Top cover of a small oven that heats one glass vial at up to 250 °C. Other vials slide across it as their rack turns. Datum: the heated vial's axis, and the level of the vials' bottoms; x points to the rack's centre, and the vials arrive along y.

- Vials: 22 mm across, at most 22.2; 30 mm apart.
- Vial support: a sprung steel disc, 22 mm across, on the heated vial's axis. At rest its top is level with the vials' bottoms, so that vials slide onto it; it sinks 40 mm with the vial that is to be heated.
- Sheet liner: a 1 mm steel box from x = -24 to 36, y = ±25.5, top edge at -6.5. Its end walls have M3 screw holes at y = ±14, height -10.5.
- Heated block: x = -15 to 25, top at -8. Its press-fitted sleeve, 22.4 mm inside and 25 mm outside, ends at -6.5 and must be kept from creeping up.
- Insulation lies around the block, up to -14.5.
- Little heat may reach the top surface; the vials must not catch.
- 200 a year.

PTFE stands 250 °C, conducts little heat, and lets glass slide. It is milled from plate, as it cannot be moulded like common plastics.

The plate is 60 x 51 mm and 6.5 mm thick, so it rests on the liner's edge with its top level with the vials' bottoms. The two edges that arriving vials meet are rounded to 2 mm. At the end toward the rack's centre a step, 45 mm wide, rises 3 mm; it begins at x = 24, well away from the vials.

The bore is 23 mm, not 22.4 like the sleeve's. Held between the liner's ends, hot PTFE swells inward by an estimated 0.3 mm, and a 22.2 mm vial must still pass; this is to be tested. The plate also overlaps the sleeve's rim and keeps it down.

Two bars underneath, 7 mm thick and 8 mm deep, fit inside the liner's end walls and take two M3 screws each.

CAD program (CadQuery, mm):

```python
"""Oven cover. x and y are from the heated vial's axis; z is from the bench, so the level of the vials' bottoms is z = 195."""

import cadquery as cq

THIN = 1
LEAD_IN = 0.5
LINER_X = 6
LINER_L = 60
LINER_W = 51
LINER_TOP = 188.5
LID_TOP, LID_STEP_X, LID_STEP, LID_STEP_W, LID_ROUND, LID_BAR, LID_BORE = 195, 24, 3, 45, 2, (7, 44, 8), 23
MAT_TOP = LINER_TOP - LID_BAR[2]

rear, front = LINER_X - LINER_L / 2, LINER_X + LINER_L / 2

cover = (
    cq.Workplane("XY", origin=(LINER_X, 0, LINER_TOP))
    .box(LINER_L, LINER_W, LID_TOP - LINER_TOP, centered=(True, True, False))
    .edges("|X and >Z")
    .fillet(LID_ROUND)
    .faces(">Z")
    .workplane(origin=(0, 0, LID_TOP))
    .hole(LID_BORE)  # wider than the well: hot PTFE swells into it
    .faces(">Z")
    .edges("%CIRCLE")
    .chamfer(LEAD_IN)
)

step = cq.Workplane("XY", origin=(LID_STEP_X, 0, LID_TOP)).box(
    front - LID_STEP_X, LID_STEP_W, LID_STEP, centered=(False, True, False)
)
bars = (
    cq.Workplane("XY", origin=(LINER_X, 0, MAT_TOP))
    .rarray(LINER_L - 2 * THIN - LID_BAR[0], 1, 2, 1)
    .box(*LID_BAR, centered=(True, True, False))
)
lid_screws = (
    cq.Workplane("YZ", origin=(rear, 0, 184.5))
    .pushPoints([(-14, 0), (14, 0)])
    .circle(3 / 2)
    .extrude(LINER_L)
)

result = cover.union(step).union(bars).cut(lid_screws)
```
